A robot lifts flat cartons, panels and oily sheet metal with this wearing part, which an operator changes by hand. Datum: the connector's flat shoulder, z = 0, facing down, 13.7 mm across.

Requirements:
- Fit the connector's spigot: neck 7 mm diameter down to z = -4.2, then a square-backed barb of 8.8 mm, tapering at 25° from z = -4.7 to 6.9 mm at z = -6.7. Air leaves through its 4.1 mm centre hole.
- Go on wetted with at most 45 N; seal, and stay on under load.
- Seal on a 25 mm circle and hold 23 N at -0.6 bar.
- Take up 2 mm of height error and 3° of tilt, with at most 20 N of push.
- Keep the spigot off the work.
- Stay within a 32 mm circle when pressed, and above z = -14 when free.
- Enclose at most 1.0 cm³ of air.
- Quantity: 20,000 a year.

Oily sheet points to nitrile rubber; 55 Shore A is soft enough to seal and stiff enough to hold its circle. It is pressed between a cavity and a core.

The bore is 6.2 mm, so the neck stretches it 13% and seals. It is 4.3 mm long, only 0.1 mm over the neck, so the barb can snap past the step into the 9 mm recess. The 1.2 mm mouth radius guides the barb in.

A full 25 mm circle would give 29.5 N, so little area may be lost to reach 23 N. The skirt therefore thins from a thick root to a 0.5 mm lip, with solid rubber over a smooth band from 23 to 25 mm.

Six pads stop the stroke, 2.3 mm above the lip as moulded. Channels between them carry the vacuum outward. Without them the underside could seal round the recess and hold only about 4 N. The holding force needs a test on samples.

CAD program (CadQuery, mm):

```python
"""Suction cup. Rubber hub and conical skirt, with a stepped bore for the barb and friction pads underneath.

The origin is the middle of the free lip's plane, z up; the connector's shoulder, the brief's z = 0, is at z = 11.2 here.
"""

import cadquery as cq
from math import cos, radians, sin, tan

HEIGHT = 25.2  # connector's top to free lip; 22.7 with the pads on the work
SEAL_D = 25
STROKE = 2.5
HEX_LENGTH = 14  # the connector's length above its shoulder
FACE_D = 13.7  # the connector's shoulder
NECK_LENGTH = 4.2
BARB_D = 8.8  # holds the cup with about 60 N dry and 45 N oiled
CUP_HEIGHT = HEIGHT - HEX_LENGTH
HUB_D = 16.4
HUB_FOOT_D = 16.5  # half a degree of draft
CROWN_ANGLE = 20  # the hub's top falls away outside the connector's shoulder
CROWN_R = 0.4
SKIRT_ANGLE = 45
SKIRT_ROOT_R = 2
LIP_D = 26.5  # it spreads to about 28.3 at full stroke
LIP_R = 0.25
RIM_TOP = (LIP_D / 2 - LIP_R + LIP_R * sin(radians(SKIRT_ANGLE)), LIP_R + LIP_R * cos(radians(SKIRT_ANGLE)))
SKIRT_HEIGHT = RIM_TOP[1] + (RIM_TOP[0] - HUB_FOOT_D / 2) * tan(radians(SKIRT_ANGLE))
BORE_D = 6.2  # stretched 10 to 16% by the neck, which makes the seal
BORE_LENGTH = NECK_LENGTH + 0.1  # barely squeezed, so the barb clears the step as the shoulder seats
BORE_MOUTH_R = 1.2  # the barb's tip spreads the bore and does not roll the hub inward
RECESS_D = BARB_D + 0.2
RECESS_DRAFT = 1
RECESS_R = 0.3
ROOF_D = 14  # flat middle of the underside
ROOF_Z = 2.6  # the hollow holds a little over 0.8 cm3
BAND_D = 23  # smooth sealing band, out to SEAL_D; the full ring of rubber over it keeps the lip from being drawn in
BAND_ANGLE = 8
BAND_R = 1
BAND_Z = (SEAL_D - BAND_D) / 2 * tan(radians(BAND_ANGLE))
PAD_COUNT = 6
PAD_ARC = 48
PAD_Z = STROKE - 0.2  # the stretch on the spigot lifts the pads and lowers the lip by the rest
PAD_INNER_D, PAD_OUTER_D = 10.4, 13.2
PAD_FLANK = 0.2
CHANNEL_END_D = 21.5  # it spreads to about 23 on the work; the skirt is smooth outside it
CHANNEL_ARC = 6
CHANNEL_DEPTH = 0.2

step_z = CUP_HEIGHT - BORE_LENGTH
rim_bottom = (LIP_D / 2 - LIP_R, 0)
root = (HUB_FOOT_D / 2, SKIRT_HEIGHT)
crown = (HUB_D / 2, CUP_HEIGHT - (HUB_D - FACE_D) / 2 * tan(radians(CROWN_ANGLE)))
mouth = (BORE_D / 2, CUP_HEIGHT)
step = (RECESS_D / 2, step_z)
recess = (RECESS_D / 2 + (step_z - ROOF_Z) * tan(radians(RECESS_DRAFT)), ROOF_Z)
band = (BAND_D / 2, BAND_Z)
slope = (ROOF_Z - BAND_Z) / ((BAND_D - ROOF_D) / 2)  # of the skirt's underside
channel_z = BAND_Z + slope * (BAND_D - CHANNEL_END_D) / 2

# Half section: the skirt thins from its root to a rounded lip, flat underneath from the sealing circle outward
outline = (
    cq.Workplane("XY")
    .polyline([RIM_TOP, root, crown, (FACE_D / 2, CUP_HEIGHT), mouth, (BORE_D / 2, step_z), step, recess,
               (ROOF_D / 2, ROOF_Z), band, (SEAL_D / 2, 0), rim_bottom])
    .threePointArc((LIP_D / 2, LIP_R), RIM_TOP)
    .wire()
)
section = cq.Sketch().face(outline.val())
for corner, radius in ((root, SKIRT_ROOT_R), (crown, CROWN_R), (mouth, BORE_MOUTH_R), (step, RECESS_R),
                       (recess, RECESS_R), (band, BAND_R)):
    section.vertices(cq.selectors.NearestToPointSelector((*corner, 0))).fillet(radius).reset()
cup = cq.Workplane("XZ").placeSketch(section).revolve(360, (0, 0, 0), (0, 1, 0))

# Friction pads with sloping flanks
pad = (
    cq.Workplane("XZ")
    .polyline([(PAD_INNER_D / 2, PAD_Z), (PAD_OUTER_D / 2, PAD_Z), (PAD_OUTER_D / 2 + PAD_FLANK, ROOF_Z),
               (PAD_INNER_D / 2 - PAD_FLANK, ROOF_Z)])
    .close()
    .revolve(PAD_ARC, (0, 0, 0), (0, 1, 0))
)
for i in range(PAD_COUNT):
    cup = cup.union(pad.rotate((0, 0, 0), (0, 0, 1), i * 360 / PAD_COUNT - PAD_ARC / 2))

# A channel from each gap between the pads out to the sealing band
channel = (
    cq.Workplane("XZ")
    .polyline([(ROOF_D / 2, ROOF_Z), (ROOF_D / 2, 0), (CHANNEL_END_D / 2, 0),
               (CHANNEL_END_D / 2, channel_z + CHANNEL_DEPTH), (ROOF_D / 2 + CHANNEL_DEPTH / slope, ROOF_Z)])
    .close()
    .revolve(CHANNEL_ARC, (0, 0, 0), (0, 1, 0))
)
for i in range(PAD_COUNT):
    cup = cup.cut(channel.rotate((0, 0, 0), (0, 0, 1), (i + 0.5) * 360 / PAD_COUNT - CHANNEL_ARC / 2))

result = cup
```
